Inside a belt roller, two 6002 ball bearings (15 bore, 32 outside) sit against a shoulder in the roller that keeps them 9 mm apart, and their inner rings need a matching support between them. A fixed sleeve of 14.98 mm passes through both bores, and an M8 screw clamps the rings endwise with up to about 16 kN, all of which goes through this part. The inner rings' end faces reach out to 20.4 mm diameter; the roller's shoulder, bored to 29 mm, turns around them. The yearly need is 2,400.

All the clamp force passes through a ring 9 mm long. If it were shorter than the roller's shoulder, the screw would load the balls sideways; so its length equals the shoulder's, and its ends are turned square.

The outside is 19 mm. That stays on the inner ring's face, 0.7 mm inside its edge, and clear of the seal and the turning shoulder. The bore is 15.5 mm, half a millimetre over the sleeve, because the sleeve already centres the bearings and a second fit would only hinder assembly.

Those diameters leave 95 mm² of metal, so 16 kN gives about 170 MPa. C45 takes this with ample reserve. The ring is turned and parted from bar, then blackened, which keeps rust off without adding to its length as a thick coat would.

CAD program (OpenSCAD, mm):

```openscad
// Wrap spacer.

$fn = 96;

BEARING = [15, 32, 9, 20.4];  // 6002: bore, outside, width, top of the inner ring
over = 27;

bore = BEARING[0];
width = BEARING[2];
eps = 0.01;

// The diameter of what bears on an inner ring alone.
function ring_face(bearing) = floor(bearing[3] - 0.5);

module ring(bore, outside, height) {
    difference() {
        cylinder(d = outside, h = height);
        translate([0, 0, -eps])
            cylinder(d = bore, h = height + 2 * eps);
    }
}

ring(bore + 0.5, ring_face(BEARING), over - 2 * width);
```
